The motor end of a powered knee joint needs a cap that a researcher can pull off by hand, without tools. Measured outward from the face of a link ring, 102 mm across, that turns behind it, the fixed motor housing is 75 mm in diameter up to 21 mm, with a groove 73.4 mm in diameter from 4 to 7 mm; the motor's flat end, 62 mm across, lies at 39 mm, and a cable outlet 23 mm wide sticks out to 60 mm from the axis between 14 and 38.7 mm. The motor gets warm, clothing brushes past, and 10 caps are needed a year.

Snap fingers, vents and a thin shell in one piece, ten times a year, point to printed PA12, which is also tough enough to flex again and again. The cap is painted white.

It is 101 mm across at the rim and narrows to an 81 mm crown with a 9 mm radius, so clothing slides off it. The wall is 2.5 mm at the rim and the crown, and 2.4 to 3 mm on the cone between them. The rim stays 1 mm off the turning ring, because the crown rests on the motor's end.

Three fingers, 12 mm wide and 2.5 mm thick, reach down to the groove. Their barbs spring out by 0.75 mm to pass the housing. Over about 26 mm of free length that is a strain of 0.4%. Ramps on both sides let the cap go on and come off by hand; with friction I expect a pull of about 25 N, to be tested.

A slot 23.6 mm wide, open at the rim, passes the cable outlet and keeps the cap from turning. Six 2.5 mm holes in the crown let warm air out.

The part in build123d (millimetres):

```python
"""Knee cap. z runs outward along the joint's axis, and the face of the link ring lies at z = 80."""

import math
from build123d import *

PX = (1, 0, 0)
PZ = (0, 0, 1)
ABOVE, BELOW = (Align.CENTER, Align.CENTER, Align.MIN), (Align.CENTER, Align.CENTER, Align.MAX)


def facing(out, *points):
    """Mouths of holes; each one's z points out of the part."""
    return [Plane(p, z_dir=out).location for p in points]


def polar(radius, angle):
    return radius * math.cos(math.radians(angle)), radius * math.sin(math.radians(angle))


def bolt_circle(out, pcd, count, z, start=0):
    return facing(out, *[(*polar(pcd / 2, start + k * 360 / count), z) for k in range(count)])


BRAKE_D = 56
CAN_D = 75
MOTOR_END = 119
OUTLET_X = -60
OUTLET_W = 23
CAP_D, KNEE_CAP_D, CAP_Z, CAP_T, CAP_R, CAP_HOLE = 101, 81, 81, 2.5, 9, 2.5
CAP_END = MOTOR_END + CAP_T
CATCH_D, CATCH_Z, CATCH_W, FINGER_W, FINGER_T = 73.4, 84, 3, 12, 2.5


def rounded_corner(before, corner, after):
    """Start, middle and end of the arc at a corner (x, y, radius)."""
    p = Vector(corner[:2])
    if len(corner) < 3:
        return p, p, p
    a, b = (Vector(before[:2]) - p).normalized(), (Vector(after[:2]) - p).normalized()
    half, r = math.radians(a.get_angle(b)) / 2, corner[2]
    return p + a * (r / math.tan(half)), p + (a + b).normalized() * (r / math.sin(half) - r), p + b * (r / math.tan(half))


def profile(points, plane=Plane.XY):
    """A sketch through corners (x, y) or (x, y, radius)."""
    if sum(a[0] * b[1] - a[1] * b[0] for a, b in zip(points, points[1:] + points[:1])) < 0:
        points = points[::-1]
    arcs = [rounded_corner(points[k - 1], p, points[(k + 1) % len(points)]) for k, p in enumerate(points)]
    with BuildSketch(plane) as sketch:
        with BuildLine():
            for k, (start, middle, end) in enumerate(arcs):
                if (start - arcs[k - 1][2]).length > 1e-6:
                    Line(arcs[k - 1][2], start)
                if (end - start).length > 1e-6:
                    ThreePointArc(start, middle, end)
        make_face()
    return sketch.sketch


def extrude_x(points, x0, x1, mode=Mode.ADD):
    extrude(profile(points, Plane.YZ.offset(min(x0, x1))), abs(x1 - x0), dir=PX, mode=mode)


def chamfered(section):
    """A turned section as points (radius, z), with its chamfers cut."""
    corners, points = [Vector(p[0] / 2, p[1]) for p in section], []
    for k, p in enumerate(corners):
        near = (corners[k - 1], corners[(k + 1) % len(corners)])
        points += [p + (q - p).normalized() * section[k][2] for q in near] if len(section[k]) > 2 else [p]
    return [(p.X, p.Y) for p in points]


def revolve_z(section, mode=Mode.ADD):
    revolve(profile(chamfered(section), Plane.XZ), Axis.Z, mode=mode)


def drilled(places, d, depth):
    with Locations(*places):
        Cylinder(d / 2, depth, align=BELOW, mode=Mode.SUBTRACT)


def outlet_form(grown, floor, end, mode=Mode.ADD):
    top, half = MOTOR_END - 0.3 + grown, OUTLET_W / 2 + grown
    extrude_x([(-half, floor), (half, floor), (half, top, 2 + grown), (-half, top, 2 + grown)], -BRAKE_D / 2, end, mode)


crown_d = KNEE_CAP_D

form = lambda t: profile([(0, CAP_Z), (CAP_D / 2 - t, CAP_Z), (CAP_D / 2 - t, CAP_Z + 8), (crown_d / 2 - t, CAP_END - t, CAP_R - t), (0, CAP_END - t)], Plane.XZ)
inside, outside, barb = CAN_D + 0.2, CAN_D + 0.2 + 2 * FINGER_T, CATCH_Z + CATCH_W - 0.25
with BuildPart() as cap:
    revolve(form(0), Axis.Z)
    revolve(form(CAP_T), Axis.Z, mode=Mode.SUBTRACT)
    with BuildPart():
        revolve_z([(inside, CATCH_Z), (outside, CATCH_Z), (outside, CAP_END), (inside, CAP_END), (inside, barb), (CATCH_D + 0.1, barb - 0.6), (CATCH_D + 0.1, barb - 1.3)])
        with PolarLocations(CAN_D / 2, 3):
            Box(FINGER_W, FINGER_W, CAP_END, align=ABOVE, mode=Mode.INTERSECT)
    revolve(form(0), Axis.Z, mode=Mode.INTERSECT)
    drilled(bolt_circle(PZ, crown_d - 2 * CAP_R + 2, 6, CAP_END, 30), CAP_HOLE, CAP_R)
    outlet_form(0.3, CAP_Z, OUTLET_X, Mode.SUBTRACT)  # the cable's outlet keeps the cap from turning

result = cap.part
```
